A palletizing robot finds its zero position when a steel dog on its turning part passes over an inductive switch on the fixed base. This part holds the switch upright. Heights count from the base's surface: the dog's underside passes at 35 mm, and the switch should look up at it from 2 mm away. The switch is M12 x 1, 36 mm long, with a lock nut 6 mm thick. The base offers two M6 threads, 22 mm to either side of the switch's axis, and a 14 mm hole on the axis for the lead. The setting must survive knocks and cardboard dust. One per robot, 100 a year.

What matters is that a 2 mm gap stays 2 mm, so I use a solid block and not a bent bracket that a knock could shift. It is sawn from S235 flat bar, 40 x 64 x 25 mm, then drilled and tapped; that needs no tooling.

The height follows from the gap. The switch's face belongs at 35 − 2 = 33 mm. With a 25 mm block and the 6 mm nut on top, the face stands 2 mm clear of the nut. The switch's tail then ends 3 mm below the base's surface, inside the hole for the lead.

The M12 x 1 thread runs through all 25 mm, so the switch is guided over most of its length and the nut only locks it. The two M6 heads sink into counterbores 7 mm deep, which leaves room for a spanner on the nut.

CAD program (OpenSCAD, mm):

```openscad
// Switch block.

$fn = 96;

clear_6 = 6.6;         // ISO 273 medium
counterbore_6 = 11;
switch_block = [40, 64, 25];
switch_block_screws = [[0, -22], [0, 22]];
switch_d = 12;
sink = 7;
eps = 0.01;

// Hole from the top face down to the given depth
module hole(d, depth) {
    translate([0, 0, switch_block.z - depth])
        cylinder(d = d, h = depth + eps);
}

module counterbored() {
    hole(clear_6, switch_block.z + eps);
    hole(counterbore_6, sink);
}

difference() {
    translate([-switch_block.x / 2, -switch_block.y / 2, 0])
        cube(switch_block);

    for (p = switch_block_screws)
        translate(p)
            counterbored();

    hole(switch_d, switch_block.z + eps);
}
```
